This pipe spreads 200 L/min of oil (0.8 kg/L, 45 °C) along the floor of a bath, 2374 x 588 mm inside. Datum: the bath's floor and right end wall. A flat feed tube, 100 x 30 mm with 2 mm walls, lies on the floor and comes from the rear, its centre line 98 mm from the right wall. It must turn into our pipe at the middle of the bath's depth. Above lie twelve perforated plates in three groups of four, at 196.5 mm pitch with 8 mm more between groups. Their folded edges come down to 30 mm over the floor and need support in the middle; each plate carries two 15 kg computers. The plates' holes begin 53 mm either side of the middle. The flow should leave evenly along the length, at a loss well under 0.1 bar. One per tank, 300 a year.

The plates' edges set the height at 30 mm, so the pipe can be their middle support if it is flat. I use the feed's own section, 100 x 30 x 2 mm tube in 304. At 100 mm wide it stays clear of the plates' holes.

The right end is mitred at 45 degrees to meet the feed. The pipe runs 2240 mm from that corner, which leaves 36 mm to the left wall for a welded cap. The outer edge of the last plate at either end lies beyond the pipe and must span alone.

Thirteen 10 mm holes at 172 mm pitch go through both sides, 26 ports in all. Oil leaves them at 1.6 m/s, which costs about 2.8 kPa. In the pipe it starts at 1.3 m/s, a velocity head of 0.7 kPa. The ports' loss is four times that, so near and far ports flow much alike. The tube is sawn and drilled before welding.

The model, in FreeCAD:

```python
"""Distribution pipe.

The origin is the middle of the mitre, 15 mm over the bath's floor and 98 mm from its right end wall; +y points to the rear.
"""

import FreeCAD as App
import Part
from FreeCAD import Vector

DUCT = (100, 30)  # flat tube on the floor, with the area of DN50
PIPE_WALL = 2
HEADER_L, SPRAY_D, SPRAY_PITCH, SPRAY_COUNT, SPRAY_FIRST = 2240, 10, 172, 13, 114


def rounded_bar(w, h, length, radius):
    bar = Part.makeBox(length, w, h, Vector(0, -w / 2, -h / 2))
    long_edges = [e for e in bar.Edges if abs(e.tangentAt(e.FirstParameter).x) > 0.99]
    return bar.makeFillet(radius, long_edges)


def box_tube(w, h, length, wall):
    bore = rounded_bar(w - 2 * wall, h - 2 * wall, length, wall)
    return rounded_bar(w, h, length, 2 * wall).cut(bore)


def make_duct(length):
    """Runs from x = -length to the origin, through which it is mitred at 45 degrees."""
    reach = 2 * DUCT[0]
    outline = Part.makePolygon([
        Vector(reach, -reach, -DUCT[1]),
        Vector(reach, reach, -DUCT[1]),
        Vector(-reach, reach, -DUCT[1]),
        Vector(reach, -reach, -DUCT[1]),
    ])
    mitre = Part.Face(outline).extrude(Vector(0, 0, 2 * DUCT[1]))
    tube = box_tube(*DUCT, length + DUCT[0], PIPE_WALL)
    return tube.translated(Vector(-length, 0, 0)).cut(mitre)


SPRAY_X = [-SPRAY_FIRST - i * SPRAY_PITCH for i in range(SPRAY_COUNT)]

spray_holes = Part.makeCompound([
    Part.makeCylinder(SPRAY_D / 2, 2 * DUCT[0], Vector(x, -DUCT[0], 0), Vector(0, 1, 0))
    for x in SPRAY_X
])

result = make_duct(HEADER_L).cut(spray_holes)
Part.show(result)
```
